- Keeps six brass leads in place while a throttle's plastic cover is moulded round them; stays in the cover afterwards.
- Datum: the plug pins' line for distance, the leads' underside for height.
- Leads: strips 1.5 x 0.61 mm, side by side at 4 mm pitch. The outer two run 36 mm before turning down, the inner four 78 mm.
- Cover's roof: PBT-GF30, from 0.9 mm below to 1.6 mm above. The mould's core can have pockets under it, and ribs 0.8 mm high can stand on it.
- The cover's end wall, 5.5 mm thick at its middle and centred 16.3 mm from the pins, would be a heavy lump of plastic; solid material is allowed there down to -7.5 mm.
- The melt pushes the thin strips sideways and up; they must not touch.
- Service: -40 to 120 °C, vibration.
- One per cover, 100,000 a year.

Loose strips 78 mm long would bend in the melt, so they are first joined into a ladder. It is injection moulded over the leads in PBT-GF30, the cover's own material, so both shrink and expand alike.

Five bars, 2 mm wide and 24 mm long, cross the leads every 14 mm, starting 11.5 mm from the pins. Each closes 0.8 mm over the strips and reaches 1.5 mm under them. That is 0.6 mm below the roof, so the four over the gear case sit in pockets of the cover mould's core and the ladder can't shift sideways. Ribs on the roof leave 1 mm of the cover's plastic over each bar. That is also room to rise, and more than the pockets' depth, so they don't hold the ladder down. The cover must be gated from above, over the middle bar, so that the melt presses the ladder into its pockets.

Two rails, 1.6 mm wide, join the bars. They run below the strips' plane, in the gaps between the outer leads and their neighbours, so the mould can still shut on the leads between the bars.

A keel, 2.4 mm thick, hangs 6.9 mm down in the cover's end wall. It fills the middle of the lump, so the cover's melt flows round it in thinner layers and sinks less.

The part in CadQuery (millimetres):

```python
"""Lead holder. The origin is on the axis of the throttle's shaft and y runs up: the plug pins' line is at x = 91, the leads' underside at y = 62.4."""

import cadquery as cq

FAST = (0.7, 12, 58)
SLOW = (1, 12, 49)
IDLER_X = SLOW[0] * (SLOW[1] + SLOW[2]) / 2
MOTOR_X = IDLER_X + FAST[0] * (FAST[1] + FAST[2]) / 2
FACE_Y = 51.5
CASE_X = 46
SEAL_R = 28.4
GROOVE_H = 2.4
SOCKET_X = 91
PITCH, BLADE_W, BLADE_T = 4, 1.5, 0.61
LEAD_Y, TAIL_X = 62.4, 13
MOTOR_LEADS, SENSOR_LEADS = [k * PITCH for k in (-2.5, 2.5)], [k * PITCH for k in (-1.5, -0.5, 0.5, 1.5)]
BARS, BAR_W, BAR_L, BAR_SKIN, HOLDER_Y = [23.5 + 14 * k for k in range(5)], 2, 24, 0.8, 60.9  # lead holder


def fore(y, x=0):
    """Workplane (x, z) that looks down, along -y."""
    return cq.Workplane("XZ", origin=(x, y, 0))


def lead_slots(x, rows):
    """The straight run of the leads along the cover's roof, from x to the socket."""
    return (
        fore(LEAD_Y, (x + SOCKET_X) / 2)
        .pushPoints([(0, z) for z in rows])
        .rect(SOCKET_X - x, BLADE_W)
        .extrude(-BLADE_T)
    )


def make_lead_holder():
    """A ladder moulded round the six leads. It sits in the core of the cover's mould and keeps them in place against the melt."""
    bars = (
        fore(HOLDER_Y)
        .pushPoints([(x, 0) for x in BARS])
        .rect(BAR_W, BAR_L)
        .extrude(-(LEAD_Y + BLADE_T + BAR_SKIN - HOLDER_Y))
        .edges("|Y")
        .fillet(0.5)
    )
    rails = (
        fore(LEAD_Y, BARS[2])
        .rarray(1, 4 * PITCH, 1, 2)
        .rect(BARS[-1] - BARS[0], 1.6)
        .extrude(LEAD_Y - HOLDER_Y)
    )
    # a keel takes the place of a core in the cover's thick end wall
    keel = (
        fore(LEAD_Y, CASE_X + SEAL_R)
        .placeSketch(cq.Sketch().rect(BAR_W + 0.4, BAR_L - 2).vertices().fillet(0.5))
        .extrude(LEAD_Y - FACE_Y - GROOVE_H - 1.6, taper=1)
    )
    return (
        rails.union(bars)
        .union(keel)
        .cut(lead_slots(MOTOR_X, MOTOR_LEADS))
        .cut(lead_slots(TAIL_X, SENSOR_LEADS))
    )


result = make_lead_holder()
```
